A 7 mm polyurethane-jacketed cable leaves a small connection box on a robot's gripper, and it bends there with every move. Design the piece that guides, holds and seals it. The box's wall is 4 mm thick, with a slot 9 mm wide whose round end is concentric with the cable. The slot's open side is closed by a flat gasket 5.9 mm from the cable's axis. Inside is a room 19 mm square. Outside the box, the gripper's flat wall runs alongside, 6.7 mm from the axis. A status lamp 6 mm across stands 0.4 mm out of that wall, in line with the cable, its middle 3.3 mm beyond the box. The cable arrives with its plug already fitted and is laid in from the open side. Somebody will lift the 1.1 kg gripper by it. Splashes must stay out. Production is 1,500 leads a year.

Since the plug is already on, nothing can be threaded over the cable later. I mould the relief straight onto the jacket in TPU, which bonds to polyurethane and bends with it.

The neck fills the wall's 4 mm. It is 9.4 mm wide in a 9 mm slot, so it seals by squeeze, and its flat back lies on the gasket. Inside, a collar of 11.4 mm stands 1.2 mm over the slot's edge. Lifting the gripper puts about 11 N on it, a fraction of a megapascal.

Outside, the foot is 12.8 mm across, which leaves 0.3 mm to the gripper's wall. That is too little for a lamp in line with the cable: the foot would press on it by up to 0.06 mm, and the relief would hide it from the front. A slimmer foot wouldn't uncover it, as the 7 mm cable alone is wider than the lamp. So the lamp and its LED must move 11 mm sideways before this is made, which I ask of the designers of the gripper's housing and controller board. That puts the lamp's edge 1.6 mm clear of the foot. It tapers to 10.4 mm over 15 mm, so it grows softer toward the tip. Five slots 1 mm wide make it flexible. Each is bridged by ribs 2 mm wide, turned by 90° from one slot to the next, so it bends in every direction and still takes pull.

The model, in CadQuery, shows only the relief, which is drawn for the lamp in its new place:

```python
"""Strain relief. Moulded over the cable. The ribs that bridge its slots stand crosswise in turn."""

from math import hypot
import cadquery as cq

EDGE = 0.5
LEAD = 0.3  # chamfer at the tip
GASKET_SEAT = 0.8
BOX_W = 27
ROOM_W = 19
CABLE_OUT = 6.7
CABLE_D = 7
RELIEF_FOOT_D, RELIEF_TIP_D, RELIEF_H = 12.8, 10.4, 15
SLOTS, SLOT_PITCH, SLOT_W, RIB_W = 5, 2.5, 1, 2
NECK_D, NECK_L, COLLAR_D, COLLAR_L = 9, (BOX_W - ROOM_W) / 2, 11.4, 2
NECK_TIGHT = 0.4  # the neck seals in its slot, and its flat side on the gasket


def chamfered(corners):
    """The points (diameter, z) of a turned section with its chamfers."""
    points = []
    for before, (d, z, size), after in zip(corners[-1:] + corners, corners, corners[1:] + corners):
        for other in (before, after) if size else ():
            run = hypot((other[0] - d) / 2, other[1] - z)
            points.append((d + (other[0] - d) * size / run, z + (other[1] - z) * size / run))
        points += [] if size else [(d, z)]
    return points


RELIEF_SECTION = [
    (CABLE_D, -NECK_L - COLLAR_L, 0), (COLLAR_D, -NECK_L - COLLAR_L, EDGE), (COLLAR_D, -NECK_L, 0), (NECK_D + NECK_TIGHT, -NECK_L, 0),
    (NECK_D + NECK_TIGHT, 0, 0), (RELIEF_FOOT_D, 0, 0), (RELIEF_TIP_D, RELIEF_H, LEAD), (CABLE_D, RELIEF_H, 0)]


def section(corners):
    return cq.Workplane("XZ").polyline([(d / 2, z) for d, z in chamfered(corners)]).close()


relief = section(RELIEF_SECTION).revolve(360, (0, 0), (0, 1))

flat = CABLE_OUT - GASKET_SEAT
neck = (
    cq.Workplane("XY")
    .moveTo(-flat / 2, 0)
    .rect(flat, NECK_D + NECK_TIGHT)
    .extrude(-NECK_L)
    .cut(cq.Workplane("XY").circle(CABLE_D / 2).extrude(-NECK_L))
)
relief = relief.union(neck)

for k in range(SLOTS):
    plane = cq.Workplane("XY", origin=(0, 0, (k + 1) * SLOT_PITCH - SLOT_W / 2))
    rib = plane.transformed(rotate=(0, 0, 90 * k)).rect(RIB_W, 3 * RELIEF_FOOT_D).extrude(SLOT_W)
    relief = relief.cut(plane.circle(RELIEF_FOOT_D).extrude(SLOT_W).cut(rib))

result = relief
```
